The top of a toy robot's head opens so that a child can drop in 35 mm foam discs. We need that lid, shaped as the robot's crest. Positions are behind the head's vertical seam and above the floor.
- It covers a hole about 40 mm across, centred 8 mm behind the seam, in a domed head that peaks at 230.5 mm.
- Hinge on the head: a 2 mm steel pin, 22 mm long, 35 mm behind and 222.2 mm up. A knuckle 10 mm wide and 5.2 mm round holds its middle.
- A rubber ring, 2 mm bore and 1 mm cord, sits on the pin at each side of the knuckle.
- It opens to 100° and stays where it is left.
- Forced further, it must come off whole and go back on.
- The robot may be 270 mm tall at most.
- Yearly number: 100,000.

A lid that must survive being forced should let go by design. Two lugs therefore clip over the hinge pin through throats 1.75 mm wide, 0.25 mm less than the pin. ABS gives enough for that, and the throats flare below so that the lid finds its way back. Inside them the pin runs in 2.15 mm holes.

The lugs' inner faces squeeze each rubber ring from 1 mm to about 0.75 mm, and that friction holds the lid at any angle. A ramp at the foot of each face lets the lug slide over its ring. At 100° the lugs' heels lie on the head and form the stop; beyond it the heels lever the lid off the pin.

The cap stands up to 4 mm proud of the head, with a 1.6 mm wall and 0.05 mm of clearance where it lies on the dome. The hollow crest rises to 240 mm. At the foot of the scoop in its front the wall thins to about 0.6 mm, over a width of 12 mm, because the dome lies close beneath. That is too weak for a lid that will be forced, so the scoop's floor must rise from 223.7 to 225 mm: the dome slopes at about 39° there, so these 1.3 mm add 1.0 mm and bring the wall back to 1.6 mm. The lid is injection moulded, with the parting along the curved lower edge.

CAD program (build123d, mm):

```python
"""Crown."""

import math
from build123d import *

def rect(x0, x1, y0, y1, *radius):
    return [(x, y, *radius) for x, y in ((x0, y0), (x1, y0), (x1, y1), (x0, y1))]


WALL = 1.6
DRAFT = 0.6  # degrees, on the sides of the knuckle's notch
SKIN_DRAFT = 2  # degrees, where a skin leaves its parting line
CORNER = WALL / 2
PIN = 2
PIN_FREE = 2.15
HEAD_HALF = [(0, 230.5), (27, 225.7), (41, 216.5), (50, 201), (52, 186), (49.5, 169, 0.79), (39, 155, 0.8), (29.5, 149.3, 0.8), (15, 145, 0.79), (0, 143.8, 0.79)]
HEAD_CENTRE, HEAD_FULL = (0, 188), 0.76
HEAD_DEPTH = 40  # each way from the seam
CROWN_HALF = [(0, -38.1, 70), (13, -37.4, 40), (23.2, -34.2, 2.5), (26.3, -16, 30), (26.3, 14, 30), (21, 30, 4), (0, 31.5, 60)]
CROWN_HEM_HALF = [(0, 212.2, 100), (22, 214.6, 6), (30, 225), (30, 205)]  # its lower edge, from the front
CROWN_RISE, CROWN_DEPTH, CROWN_GAP = 4, 38.2, 0.05
CREST_HALF = [(0, -33), (11, -32), (15.2, -26), (15.6, -5), (15.2, 16), (11, 23), (0, 24.5)]
CREST_BASE, HEIGHT = 214, 240
CREST_SCOOP = (6, 8.6, 223.7, -29.5, -25.6)  # half width below and above, floor, back wall below and above
CREST_ARCH_HALF, CREST_ARCH = [(0, 235, 16), (9, 232.4), (9, 220)], 0.9  # the arched step in the scoop's back wall, from the front, and its height
HATCH_HINGE, KNUCKLE_D, KNUCKLE_X, LUG_X = (35, 222.2), 5.2, 5, 11
HATCH_OPEN = 100
HATCH_THROAT = 1.75  # the lugs clip over the pin: a hatch that is forced past its stop unclips
HATCH_GAP = 0.75


def tan(degrees):
    return math.tan(math.radians(degrees))


def flip(points):
    """The outline on the other side of the Y axis."""
    return [(-p[0], *p[1:]) for p in reversed(points)]


def both(half):
    """The whole of a symmetric outline."""
    return half + [p for p in flip(half) if p[0]]


def around(points):
    """Each point of a closed outline with its two neighbours."""
    return zip(points[-1:] + points[:-1], points, points[1:] + points[:1])


def outward(points):
    """Gives the outward normal to a direction along the outline."""
    turn = math.copysign(1, sum(b[0] * c[1] - b[1] * c[0] for _, b, c in around(points)))
    return lambda way: Vector(way.Y, -way.X) * turn


def outline_edges(points, z=0.0, grow=0.0):
    """The lines and arcs of an outline at height z, moved outward by grow."""
    normal, ends, edges = outward(points), [], []
    for (a, b, c), point in zip(around([Vector(p[0], p[1], z) for p in points]), points):
        u, v = (b - a).normalized(), (c - b).normalized()
        mitre = (normal(u) + normal(v)) / (1 + u.dot(v))
        corner, convex = b + mitre * grow, math.copysign(1, normal(v).dot(u))
        radius = max(point[2] + grow * convex, 0.1) if len(point) > 2 else 0
        run = radius * tan(u.get_angle(v) / 2)
        ends.append((corner - u * run, corner - (mitre - mitre.normalized()) * radius * convex, corner + v * run))
    for _, here, following in around(ends):
        if (here[2] - here[0]).length > 1e-6:
            edges.append(Edge.make_three_point_arc(*here))
        edges.append(Edge.make_line(here[2], following[0]))
    return edges


def outline(points, z=0.0, grow=0.0):
    return Wire(outline_edges(points, z, grow))


def slab(points, z0, z1, draft=0.0, grow=0.0):
    """An outline drawn from z0 to z1; it widens on the way by the draft angle."""
    if not draft:
        return Solid.extrude(Face(outline(points, z0, grow)), (0, 0, z1 - z0))
    return Solid.make_loft([outline(points, z0, grow), outline(points, z1, grow + abs(z1 - z0) * tan(draft))], ruled=True)


def cross_rod(y, z, d, x0, x1):
    """A pin or hole along X."""
    return Solid.make_cylinder(d / 2, abs(x1 - x0), Plane((x0, y, z), x_dir=(0, 0, -1), z_dir=(x1 - x0, 0, 0)))


def cross_slab(points, x0, x1, draft=0.0):
    """An outline (y, z) drawn along X."""
    return Plane.YZ * slab(points, x0, x1, draft)


def sewn(nets, rims):
    """The solid inside cubic patches (nets of 4 x 4 points), closed by flat faces (rims: lists of Bezier spans)."""
    span = lambda points: Edge.make_bezier(*points) if len(points) > 2 else Edge.make_line(*points)
    return Solid(Shell([Face.make_bezier_surface(net) for net in nets] + [Face(Wire([span(s) for s in rim])) for rim in rims]))


def dome(points, centre, height, full, flat=0.1, grow=0.0, closed=False):
    """A smooth skin that rises from a curve through the points to a crown over centre.

    full: 0.55 gives an ellipse in section, 0.9 a rounded box; a third number at a point sets it there.
    flat: the share of the outline that stays flat on top. closed: with its mirror image below Z = 0.
    """
    spots, middle, normal = [Vector(p[0], p[1]) for p in points], Vector(*centre), outward(points)
    ways = [((b - a).normalized() * (c - b).length + (c - b).normalized() * (b - a).length).normalized() for a, b, c in around(spots)]
    knots = [(s + normal(way) * grow, way, p[2] if len(p) > 2 else full) for s, way, p in zip(spots, ways, points)]
    top = Vector(0, 0, height + grow)
    lean = tan(SKIN_DRAFT) * height / min((s - middle).length for s in spots)

    def meridian(spot, k):
        return [middle + (spot - middle) * f + top * h for f, h in ((1, 0), (1 - lean * k, k), (flat + (1 - flat) * k, 1), (flat, 1))]

    nets = []
    for _, (a, u, j), (b, v, k) in around(knots):
        third = (b - a).length / 3
        nets.append([meridian(a, j), meridian(a + u * third, j), meridian(b - v * third, k), meridian(b, k)])
    under = [[[Vector(p.X, p.Y, -p.Z) for p in line] for line in net] for net in nets] if closed else []
    rim = lambda patches, i: [[line[i] for line in net] for net in patches]
    return sewn(nets + under, [rim(nets, 3), rim(under, 3) if closed else rim(nets, 0)])


def one(shapes):
    """The solids of a boolean's result, as one shape."""
    solids = [s for shape in (shapes if isinstance(shapes, list) else [shapes]) for s in shape.solids()]
    return solids[0] if len(solids) == 1 else Compound(solids)


def common(shape, *tools):
    """What of the shape lies in any of the tools."""
    return one(shape.intersect(tools[0] if len(tools) == 1 else one(tools[0].fuse(*tools[1:]))))


def corners(part, where=lambda p: True, hollow=True):
    """A part's sharp inside (or outside) edges; where: a test of an edge's middle."""
    faces_at, found = {}, []
    for face in part.faces():
        for edge in face.edges():
            faces_at.setdefault(edge, []).append(face)
    for edge, faces in faces_at.items():
        if len(faces) == 2 and where(edge @ 0.5):
            a, b = (face.normal_at(edge @ 0.5) for face in faces)
            if a.get_angle(b) > 15 and (a.cross(b).dot(edge % 0.5) < 0) == hollow:
                found.append(edge)
    return found


def rounded(room, radius, where=lambda p: True):
    """A hollow with its sharp outside edges rounded where the test allows; any at Z = 0 stay sharp."""
    return room.fillet(radius, corners(room, lambda p: abs(p.Z) > 0.001 and where(p), hollow=False))


def whole_head(grow, depth=HEAD_DEPTH):
    """Both halves of the head's skin, in the robot's axes."""
    return Plane.XZ * dome(both(HEAD_HALF), HEAD_CENTRE, depth, HEAD_FULL, grow=grow, closed=True)


def crest(grow=0.0):
    return Pos(0, 0, CREST_BASE) * dome(both(CREST_HALF), (0, -2), HEIGHT - CREST_BASE, 0.93, 0.4, grow)


def crest_scoop(grow=0.0):
    low, high, floor, near, far = CREST_SCOOP
    return Solid.make_loft([outline(rect(-w, w, -45, y, 0.8), z, grow) for w, y, z in ((low, near, floor - grow), (high, far, HEIGHT + 1))], ruled=True)


def crest_arch():
    """The arched panel on the scoop's back wall."""
    _, _, floor, near, far = CREST_SCOOP
    plate = [(near - CREST_ARCH, floor - 0.5), (near + 0.5, floor - 0.5), (far + 0.5, HEIGHT + 1), (far - CREST_ARCH, HEIGHT + 1)]
    return common(cross_slab(plate, -10, 10), Plane.XZ * slab(both(CREST_ARCH_HALF), 20, 35))


def crown_body(grow=0.0, corner=0.0, root=0.0):
    """The cap with its crest, before the head is cut from it; corner: the radius between the cap's top and its skirt; root: that round the crest."""
    cap = common(whole_head(CROWN_RISE + grow, CROWN_DEPTH), slab(both(CROWN_HALF), CREST_BASE - 5, HEIGHT, -2, grow + 0.4))
    if corner:
        cap = rounded(cap, corner, lambda p: p.Z > CREST_BASE)
    body = one(cap.fuse(crest(grow)))
    if root:
        body = body.fillet(root, corners(body))
    return one(body.cut(crest_scoop(-grow)))


def crown_lugs():
    y, z = HATCH_HINGE
    r = KNUCKLE_D / 2
    lug = [(y - r, z - r, r - 0.1), (y + r - 0.9, z - r, 2.6), (y + 5, z + 1), (y + 4.97, z + r, 0.5), (y - 6, z + r + 2.2), (y - 6, z), (y - r - 0.1, z)]
    stop = whole_head(0.02).rotate(Axis((0, y, z), (1, 0, 0)), HATCH_OPEN)  # the heel lies on the head when the hatch is open
    face = KNUCKLE_X + HATCH_GAP - 0.1
    cheek = [(face + 0.9, z - 3.2), (face, z - 1.6), (face + 0.1, z + 8), (LUG_X - 0.1, z + 8), (LUG_X, z - 3.2)]  # its ramp squeezes the ring
    return common(one(cross_slab(lug, -15, 15).cut(stop)), *[Plane.XZ * slab(points, -45, -20) for points in (cheek, flip(cheek))])


def hatch_eyes(grow=0.0):
    """The hole for the pin, and the flared throat under it."""
    y, z = HATCH_HINGE
    throat = [(y + u, z + v) for u, v in both([(HATCH_THROAT / 2 + grow, 0), (HATCH_THROAT / 2 + grow, -1), (PIN / 2 + 0.4 + grow, -3.2)])]
    return [cross_rod(y, z, PIN_FREE + 2 * grow, -LUG_X - 1, LUG_X + 1), cross_slab(throat, -LUG_X - 1, LUG_X + 1)]


def crown_hem():
    return Plane.XZ * slab(both(CROWN_HEM_HALF), 10, 45)


def knuckle_notch():
    y, z = HATCH_HINGE
    return slab(rect(-KNUCKLE_X - 0.1, KNUCKLE_X + 0.1, y - 8, y), z + KNUCKLE_D / 2 + 0.6, z - 6, DRAFT)


with BuildPart() as crown:
    add([crown_body(root=CORNER), crest_arch()])
    add(crown_lugs())
    add([crown_body(-WALL, CORNER), whole_head(CROWN_GAP)], mode=Mode.SUBTRACT)
    add([crown_hem(), knuckle_notch(), *hatch_eyes()], mode=Mode.SUBTRACT)

result = crown.part
```
